At the mouth of a telescopic boom, a roller carries the sliding inner tube; this pin carries the roller. Two 8 mm ears hold it, 130 mm apart inside, with 25 mm holes. The roller turns on two bronze bushes of 25 mm bore, each 14.5 mm long, whose outer faces lie 63.5 mm from the middle. With the boom fully out the roller is pressed down with 22 kN. A 35 mm cap and an M10 screw close the right end, and a 5 mm thick keeper on the left ear has a straight edge 13.3 mm from the pin's axis. Rain and grit reach the joint. The pin must come out for repairs; 200 a year.

Each ear takes 11 kN about 13 mm outside the middle of its bush. That is 143 N·m on a 25 mm pin, or 94 MPa, modest for 42CrMo4. Wear decides the rest, so the pin is turned, induction hardened and ground to 24.92 mm, then zinc plated against rain. The zinc is 0.01 mm thick and brings the shank to 24.94 mm. Within hours of plating the pin is baked, below its tempering heat, so that hydrogen from the bath cannot crack the hard skin.

A 33 mm head, 4 mm thick, stops it at the left ear. One side of the head is milled flat, 13 mm from the axis. It lies 0.3 mm from the keeper, so the pin cannot turn and wear its holes in the ears, and no cross hole weakens it.

The shank is 147.5 mm long against 146 mm over the ears. The cap therefore tightens on the pin's end and never squeezes the ears on to the roller. The M10 thread runs 22 mm deep. A 1 mm chamfer leads the pin through the bushes.

CAD program (FreeCAD, mm):

```python
"""Roller pin. z = 0 is under the head, on the left ear's outer face, and z runs to the right; the middle between the ears is at z = 73."""

import FreeCAD as App
import Part
from FreeCAD import Vector

THIN = 8
RUN = 0.06
LEAD_IN = 1
PITCH = {3: 0.5, 4: 0.7, 5: 0.8, 6: 1, 8: 1.25, 10: 1.5, 12: 1.75, 14: 1.5, 16: 2, 24: 3}
PIN_S = 25
PIN_HEAD = 4
PIN_RIM = 10
PIN_THREAD = (10, 22)
PIN_SPARE = 1.5
PIN_FLAT = 0.5
OUTER = (130, 150, 6)


def blind_thread(shape, size, length, *places):
    """A tapped hole, drilled three pitches deeper, down from each place."""
    core, depth = round(size - PITCH[size], 1), length + 3 * PITCH[size]
    down = Vector(0, 0, -1)
    thread = Part.makeCylinder(size / 2, length, Vector(0, 0, 0), down)
    drill = Part.makeCylinder(core / 2, depth, Vector(0, 0, 0), down)
    tip = Part.makeCone(core / 2, 0, 0.3 * core, Vector(0, 0, -depth), down)
    tool = thread.multiFuse([drill, tip]).removeSplitter()
    for place in places:
        shape = shape.cut(tool.translated(Vector(*place)))
    return shape


def block(x0, x1, y0, y1, z0, z1):
    return Part.makeBox(x1 - x0, y1 - y0, z1 - z0, Vector(x0, y0, z0))


ROLLER_GRIP = OUTER[0] + 2 * THIN
diameter = PIN_S
length = ROLLER_GRIP + PIN_SPARE
flat = True

head = diameter + PIN_RIM - 2
head_radius = head / 2
pin_radius = (diameter - RUN) / 2

part = Part.makeCone(head_radius - LEAD_IN, head_radius, LEAD_IN, Vector(0, 0, -PIN_HEAD))
part = part.multiFuse([
    Part.makeCylinder(head_radius, PIN_HEAD - LEAD_IN, Vector(0, 0, LEAD_IN - PIN_HEAD)),
    Part.makeCylinder(pin_radius, length - LEAD_IN),
    Part.makeCone(pin_radius, pin_radius - LEAD_IN, LEAD_IN, Vector(0, 0, length - LEAD_IN)),
]).removeSplitter()
part = blind_thread(part, *PIN_THREAD, (0, 0, length))
if flat:
    part = part.cut(block(diameter / 2 + PIN_FLAT, head, -head, head, -PIN_HEAD, 0))

result = part.removeSplitter()
Part.show(result)
```
